On top of a robot's head sits a lit housing for its camera and a push button. Heights are from the top face of the circuit board under it, depths from the robot's turning axis.

- It fills a notch in the head 29 mm wide that ends 12.1 mm behind the axis.
- Board screws, 2 mm: 8.8 mm to each side, at 11.8 ahead and 6 behind.
- Camera: 8.5 mm wide, 9.65 mm high and 3 mm deep, looking forward at height 5.4. Its back is 17.4 ahead. A window disc, 11.4 by 0.8 mm, covers it.
- Button: 14 by 11 mm, centred 4 ahead.
- Two 2.5 mm screws, 22 mm to each side at board height, pass through a 1.6 mm gap between the head's shells, from 1 ahead to 0.6 behind.
- Ledges lie 0.2 mm under the rear end. The curved face window lies under the front: a sphere of 75.5 mm radius, its centre 34 behind the axis and 49.6 below the board's top face.
- LEDs on the board light it from inside.
- A child leans on it with 70 N. Yearly need: 10,000.

It glows and gets leaned on, so it is a hollow moulding in diffusing polycarbonate, 28.8 mm wide with 1.6 mm walls. The front wall is 2.1 mm thick, because the window disc is sunk into it. The face leans and curves, so the recess is 0.55 to 0.75 mm deep and the disc's rim stands up to 0.25 mm proud. A 5 mm hole behind the disc serves the lens. Ribs inside form a pocket that places the camera, and four bosses take the board.

Ears 1.6 mm thick fill the gap between the shells and hold the crest by the head's own screws. They are the weak point. With 35 N each at about 7.6 mm, a root 3.8 mm high would see some 69 MPa. So they are meant only to locate: the foot is cut to settle on the ledges behind, and on the face window in front after 0.24 mm, since the 0.15 mm gap there is square to a slope of some 51°. That load sharing needs a test. It comes too late for the ears, though: 35 N bends each by only some 0.2 mm, so they carry most of the load before the crest lands, and polycarbonate yields at about 60 MPa. As drawn, the crest misses the 70 N. The ears' upper edge must rise until the root is 5.5 mm high, for which the head's shell leaves room; with the full 35 N it then sees 33 MPa.

The button's opening leaves 0.2 mm all round. One slide forms the camera's window and the ear holes.

The model, in CadQuery:

```python
"""Crest. Heights here are from the floor: the board's top face is at z = 221.6. The robot's turning axis is at x = y = 0, and -y is ahead."""

import math
import cadquery as cq

DRAFT = 0.6  # ribs, bosses and bores of the mouldings, degrees
VISOR_CENTRE, VISOR_R = (0, 34, 172), 75.5
CREST_ROWS = ((-27, 235.4), (-19, 234.8), (-11, 235.2), (-3, 235.8), (5, 234.8), (13, 231.2))
CREST_HALF, CREST_NOSE, CREST_TAIL, CREST_ARCH, CREST_ROUND = 14.4, -25.6, 12, 2, 1.6
CREST_WALL, CREST_FOOT = 1.6, 221.6
CAMERA_Z, WINDOW_D, WINDOW_T = 227, 11.4, 0.8
BUTTON_Y = -4
BUTTON_SIZE = (14, 11)
BIG_CLEAR = 2.8
SMALL_PILOT = 1.6
SMALL_BOSS = 4.2
CROWN_SCREW = (22, 221.5, -1)
CAMERA_SIDE, CAMERA_Y, CAMERA_DEEP, LENS_D, NOSE_WALL = 8.5, -20.4, 3, 7, 2.1
CAMERA_FLEX = (6, 12.5)
CREST_SCREWS = ((8.8, -11.8), (-8.8, -11.8), (8.8, 6), (-8.8, 6))


def crest_dome(depth):
    """All that lies deeper than depth under the crest's top."""
    def section(y, z):
        half, z = CREST_HALF + 2, z - depth
        low = z - CREST_ARCH * (half / CREST_HALF) ** 2
        return (
            cq.Workplane("XZ", origin=(0, y, 0))
            .bezier([(half, low), (0, 2 * z - low), (-half, low)])
            .lineTo(-half, 205)
            .lineTo(half, 205)
            .close()
            .val()
        )
    return cq.Solid.makeLoft([section(y, z) for y, z in CREST_ROWS])


def crest_block(depth):
    """The crest as a solid, depth under its skin."""
    half, base, front = CREST_HALF - depth, CREST_FOOT - 6, CREST_NOSE + depth * NOSE_WALL / CREST_WALL
    plan = (
        cq.Sketch()
        .arc((-half, front + 0.8), (0.0, front), (half, front + 0.8))
        .segment((half, CREST_TAIL - depth))
        .segment((-half, CREST_TAIL - depth))
        .close()
        .assemble()
        .vertices()
        .fillet(max(2.2 - depth, 0.6))
    )
    block = (
        cq.Workplane("XY", origin=(0, 0, base))
        .placeSketch(plan)
        .extrude(25, taper=DRAFT)
        .intersect(cq.Workplane(obj=crest_dome(depth)))
    )
    if not depth:
        block = block.faces(">Z").edges().fillet(CREST_ROUND)
    return block


def growth(length):
    """How far a drafted side moves out along length."""
    return length * math.tan(math.radians(DRAFT))


def pocket_wall(grow):
    """One side of the camera pocket in plan, grown all round."""
    half, back = CAMERA_SIDE / 2 + 0.15, CAMERA_Y + CAMERA_DEEP + 0.15
    flex = CAMERA_FLEX[0] / 2 + 0.5
    return [
        (half - grow, -25 - grow),
        (half + 1.1 + grow, -25 - grow),
        (half + 1.1 + grow, back + 1.1 + grow),
        (flex - grow, back + 1.1 + grow),
        (flex - grow, back - grow),
        (half - grow, back - grow),
    ]


# camera pocket
pocket = (
    cq.Workplane("XY", origin=(0, 0, CREST_FOOT + 0.5))
    .polyline(pocket_wall(0)).close()
    .workplane(offset=14)
    .polyline(pocket_wall(growth(14))).close()
    .loft(ruled=True)
)
inner = (
    pocket.union(pocket.mirror("YZ"))
    .union(cq.Workplane("XY", origin=(0, CAMERA_Y - 1, CAMERA_Z + CAMERA_SIDE / 2 + 2.05)).box(1.2, 7, 4))
)

# screw bosses
bore = (SMALL_PILOT + 0.08) / 2
boss = (
    cq.Workplane("XZ")
    .polyline([(bore, 0), (SMALL_BOSS / 2, 0), (SMALL_BOSS / 2 + growth(15), 15), (bore - growth(15), 15)])
    .close()
    .revolve(360, (0, 0, 0), (0, 1, 0))
)
for sx, sy in CREST_SCREWS:
    inner = inner.union(boss.translate((sx, sy, CREST_FOOT)))
inner = inner.intersect(crest_block(CREST_WALL / 2))

seat = (
    cq.Workplane("XY", origin=(0, -30.6, CREST_FOOT))
    .box(40, 20, 20)
    .intersect(cq.Workplane("YZ", origin=VISOR_CENTRE).sphere(VISOR_R + 0.15))
    .union(cq.Workplane("XY", origin=(0, 0, CREST_FOOT - 10)).box(40, 42.4, 20))
)

# ears between the head's shells
x, z, y = CROWN_SCREW
ear = (
    cq.Workplane("XZ", origin=(0, y, 0))
    .polyline([
        (CREST_HALF - 1.2, CREST_FOOT),
        (CREST_HALF + 3, z - 2.8),
        (x + 2.8, z - 2.8),
        (x + 2.8, z + 1.8),
        (x + 1.5, z + 2.8),
        (CREST_HALF - 1.2, z + 3.1),
    ])
    .close()
    .moveTo(x, z)
    .circle(BIG_CLEAR / 2)
    .extrude(-CREST_WALL)
)

window = (
    cq.Workplane("XZ", origin=(0, CREST_NOSE + WINDOW_T, CAMERA_Z))
    .circle(WINDOW_D / 2 + 0.1)
    .extrude(2)
)
lens = (
    cq.Workplane("XZ", origin=(0, CREST_NOSE, CAMERA_Z))
    .circle((LENS_D - 2) / 2)
    .extrude(-(NOSE_WALL + 0.6))
)
button = (
    cq.Workplane("XY", origin=(0, BUTTON_Y, CAMERA_Z + 4))
    .rect(BUTTON_SIZE[0] + 0.4, BUTTON_SIZE[1] + 0.4)
    .extrude(8)
    .edges("|Z")
    .fillet(3.2)
)

crest = (
    crest_block(0)
    .cut(crest_block(CREST_WALL))
    .union(inner)
    .cut(seat)
    .union(ear)
    .union(ear.mirror("YZ"))
    .cut(window)
    .cut(lens)
    .cut(button)
)

result = crest
```
